- Output spindle of a picking robot's rotation axis; grippers are screwed to it.
- Datum: the tool's face, heights upward along the axis.
- Tool: ISO 9409-1-31.5-4-M5.
- Two 6903 bearings (17 x 30 x 7) at 22 to 29 and 38 to 45, with a loose spacer between their inner rings. A circlip above must hold them.
- Lip seal for a 20 mm shaft at 14.5 to 21.5. The bearing housing ends at 14.
- Reducer shaft from above: 10 mm, end at 45, with a 3 mm key from 49 to 63. It must be joined without play, by a bought clamp collar, 14 bore and 11 wide, at 49 to 60.
- A zeroing gauge has a 3 mm pin, which enters radially at 9.
- 9 N m at peak; 200 N along the axis or 155 N aslant at the face. Frequent gripper changes.
- Yearly: 120.

Grippers come and go, so the threads need strong aluminium: 7075. Bare, it is too soft for the seal's lip: about 150 HB, where a lip wants 45 HRC, or about 420 HB. Such a land would wear and leak, so it is turned to 19.97, hard-anodised 0.03 thick, which comes near 45 HRC, and polished to Ra 0.2 to 0.8 µm, to 20 mm over the coat. All else is masked, since the coat adds about 0.03 to a diameter and takes as much from a hole: rim, collar and tool pin would no longer fit. Journal, seal land, bore and the flange's rim are turned in one chucking: an error between journal and bore strains the bearings, and one between journal and rim shows at the tool. The tool's face and recess are then turned with the part held by its journal.

From the top down come a 14 mm hub, a 17 mm journal with a press of 0.01, a 20 mm land for the seal and the 40 mm flange. The flange is 13 thick, so the four M5, 8 deep, stay blind. A sideways load of 147 N at the face bends the journal in the lower bearing with 147 × 25.5/482 = 8 MPa, so strength is no worry.

The hub is bored 10 and slit across, 3.05 wide. The collar closes its 2 mm walls on the reducer's shaft, and the key stands in the slit. Friction takes the play out, and the key is there if it slips. A groove for a 17 mm circlip sits right above the upper bearing.

CAD program (FreeCAD, mm):

```python
"""Tool flange. z points up along the axis, and the tool's face lies at z = -71: a height over the face is z + 71."""

import FreeCAD as App
import Part
from FreeCAD import Vector
from math import cos, radians, sin, tan

PITCH = {3: 0.5, 4: 0.7, 5: 0.8, 6: 1, 8: 1.25, 10: 1.5, 12: 1.75}
LEAD_IN = 0.5
INDEX_D = 3
INDEX_DEPTH = 4
NOSE_END = -57
NOSE_BEARING = (17, 30, 7)
NOSE_BEARINGS_AT = (-33, -49)
JOURNAL_PRESS = 0.01
NOSE_SEAL = (20, 35, 7)  # the land is 20 over its hard-anodised coat
CIRCLIP_GROOVE, CIRCLIP_T, CIRCLIP_SLOT = 16.2, 1, 1.1  # DIN 471
SPINDLE_TOP, SPINDLE_BORE_TO, SLIT_W, SLIT_TO = -9, -28, 3.05, -23.5
COLLAR_BORE = 14
COLLAR_AT = -22
COLLAR_PLAY = 0.02
FLANGE_INDEX_Z = -62
FLANGE_D, FLANGE_PLAY, FLANGE_FACE = 40, 0.02, -71  # the outer register of ISO 9409-1-31.5-4-M5, 40 h8
TOOL_CIRCLE, TOOL_M, TOOL_THREAD_L, TOOL_RECESS, TOOL_RECESS_DEPTH, TOOL_PIN, TOOL_PIN_DEPTH = 31.5, 5, 8, 20, 6, 5, 8  # ISO 9409-1-31.5-4-M5
WRIST_SHAFT = 10
ORIGIN, X, Y, Z = Vector(0, 0, 0), Vector(1, 0, 0), Vector(0, 1, 0), Vector(0, 0, 1)


def polar(r, angle):
    return r * cos(radians(angle)), r * sin(radians(angle))


def bolt_circle(diameter, count, start=0):
    return [polar(diameter / 2, start + 360 * k / count) for k in range(count)]


def half_section(*points):
    """A closed outline of (radius, z) corners, for revolving about Z."""
    corners = [Vector(0, r, z) for r, z in points]  # along y, so that the seams fall in the slit
    return Part.Face(Part.makePolygon(corners + corners[:1]))


def ring(bore, outside, start, end):
    base = Vector(0, 0, start)
    return Part.makeCylinder(outside / 2, end - start, base).cut(Part.makeCylinder(bore / 2, end - start, base))


def drilled(diameter, depth, lead_in=0):
    """The room of a blind hole that goes down from z = 0 and ends in the drill's point."""
    r = diameter / 2
    mouth = [(r + lead_in, 0), (r, -lead_in)] if lead_in else [(r, 0)]
    return half_section((0, 0), *mouth, (r, -depth), (0, -depth - r * tan(radians(20)))).revolve(ORIGIN, Z, 360)


def tapped(size, depth):
    """The room of a blind thread, with its tap drill three pitches deeper."""
    hole = drilled(size - PITCH[size], depth + 3 * PITCH[size])
    return hole.fuse(Part.makeCylinder(size / 2, depth, Vector(0, 0, -depth))).removeSplitter()


TOOL_BOLTS = bolt_circle(TOOL_CIRCLE, 4, 45)
CIRCLIP_AT = NOSE_BEARINGS_AT[0] + NOSE_BEARING[2]


def flange_outside():
    """(radius, z) from the top down: the collar's seat, journal, seal land, flange."""
    hub, journal, land, rim, c = (COLLAR_BORE - COLLAR_PLAY) / 2, (NOSE_BEARING[0] + JOURNAL_PRESS) / 2, NOSE_SEAL[0] / 2, (FLANGE_D - FLANGE_PLAY) / 2, LEAD_IN
    return [(hub - c, SPINDLE_TOP), (hub, SPINDLE_TOP - c), (hub, COLLAR_AT), (journal - c, COLLAR_AT), (journal, COLLAR_AT - 2 * c), (journal, NOSE_BEARINGS_AT[1]),
            (land - c, NOSE_BEARINGS_AT[1]), (land, NOSE_BEARINGS_AT[1] - 3 * c), (land, NOSE_END - 1), (rim, NOSE_END - 1), (rim, FLANGE_FACE + c), (rim - c, FLANGE_FACE)]


recess, floor, clip_top, c = TOOL_RECESS / 2, FLANGE_FACE + TOOL_RECESS_DEPTH, CIRCLIP_AT + CIRCLIP_T, LEAD_IN
flange = half_section((0, SPINDLE_TOP), *flange_outside(), (recess + c, FLANGE_FACE), (recess, FLANGE_FACE + c), (recess, floor), (0, floor)).revolve(ORIGIN, Z, 360)
flange = flange.cut(ring(CIRCLIP_GROOVE, FLANGE_D, clip_top - CIRCLIP_SLOT, clip_top))

flange = flange.cut(drilled(WRIST_SHAFT, SPINDLE_TOP - SPINDLE_BORE_TO, c).translated(Vector(0, 0, SPINDLE_TOP)))
slit = Part.makeBox(SLIT_W, FLANGE_D, SPINDLE_TOP - SLIT_TO, Vector(-SLIT_W / 2, -FLANGE_D / 2, SLIT_TO))
flange = flange.cut(slit)  # the shaft's key stands in the slit

for x, y in TOOL_BOLTS:
    flange = flange.cut(tapped(TOOL_M, TOOL_THREAD_L).rotated(ORIGIN, X, 180).translated(Vector(x, y, FLANGE_FACE)))
flange = flange.cut(drilled(TOOL_PIN, TOOL_PIN_DEPTH).rotated(ORIGIN, X, 180).translated(Vector(TOOL_CIRCLE / 2, 0, FLANGE_FACE)))

flange = flange.cut(drilled(INDEX_D, INDEX_DEPTH).rotated(ORIGIN, Y, -90).translated(Vector(-FLANGE_D / 2, 0, FLANGE_INDEX_Z)))

result = flange
Part.show(result)
```
